If the power fails, a fitter shifts this hydraulic valve by pressing a pin against the solenoid's armature. Distances run outward from the inner end face of the armature's tube.

- Tube: 13 mm bore, then a 5 mm hole for the pin from 0 to 9.4 mm, with a lead-in 5.9 mm wide at its inner mouth
- The pin goes in from inside, before the tube is closed
- Armature: its back must stay at least 1 mm off the steel end face, and must be pushed up to 6.5 mm inward
- The pin must not be driven further than that, or blown out by 150 bar
- Return spring: 8.8 mm outside, from 2.5 to 15.9 mm at rest, 7.5 to 15 N
- A rubber boot covers the pin, its inner face at 18 mm
- A finger must manage it with 5 bar inside, a rod at higher pressure; under 50 N in all by finger
- Mineral oil; 3,000 a year

Oil pressure works against the finger, so the pin's area matters. In a 5 mm hole, 5 bar pushes back with 0.5 × 19.6 = 9.8 N. At 150 bar it is 295 N, which calls for the rod.

That same force would shoot the pin out, so it has an 8 mm head on the inside, 1 mm thick. At the other end a groove 4 mm in diameter takes a clip. The clip holds the return spring and meets the tube's end after 6.5 mm.

The O-ring groove is 2 mm wide and 2.6 mm in diameter, which squeezes a 1.5 mm cord to 1.2 mm, or 20%. This is the thinnest section, 5.3 mm². Even the full 295 N would load it with only 56 MPa.

I turn the pin from 303 stainless bar, which cuts easily. It is hardly magnetic, so the head keeps an armature that has been pushed back 1 mm clear of the steel end wall. The shank is 4.95 mm, and the pin ends 0.2 mm short of the boot.

The model, in OpenSCAD:

```openscad
// Override pin, its outer end up. The tube's inner end face, from which the brief counts, lies at z = 44.5.

$fn = 96;

P_STROKE = 3;
POLE_FACE = 13;
SHIM = [6.5, 3.7, 0.3];
TUBE_END = 53.9;
SLIP = 0.05;
ARMATURE_L = 23.7;
PUSH_PLAY = 0.1;  // between the valve's spool and the armature's own push pin
SPARE = 0.3;  // behind the idle armature, so that the pulling one always seats
PULL = P_STROKE + PUSH_PLAY;
ARMATURE_AT = POLE_FACE + PULL + SHIM[2];
BUTTON_D = 5;
BUTTON_HEAD = [8, 1];
BUTTON_END = 62.3;
BUTTON_AT = ARMATURE_AT + ARMATURE_L + PULL + SPARE;
BUTTON_STROKE = 2 * PULL + SPARE;
CLIP_AT = TUBE_END + BUTTON_STROKE;
BUTTON_GROOVES = [[51.4, 2, 2.6], [CLIP_AT, 0.75, 4]];  // start, width, diameter: O-ring and clip
CHAMFER = 0.3;
eps = 0.01;

module ring(outside, hole, high) {
    difference() {
        cylinder(d = outside, h = high);
        translate([0, 0, -eps]) cylinder(d = hole, h = high + 2 * eps);
    }
}

module button() {
    r = (BUTTON_D - SLIP) / 2;
    long = BUTTON_END - BUTTON_AT;
    rotate_extrude()
        polygon([
            [0, 0],
            [BUTTON_HEAD[0] / 2, 0],
            [BUTTON_HEAD[0] / 2, BUTTON_HEAD[1]],
            [r, BUTTON_HEAD[1]],
            [r, long - CHAMFER],
            [r - CHAMFER, long],
            [0, long]
        ]);
}

difference() {
    translate([0, 0, BUTTON_AT]) button();
    for (g = BUTTON_GROOVES)
        translate([0, 0, g[0]]) ring(2 * BUTTON_D, g[2], g[1]);
}
```
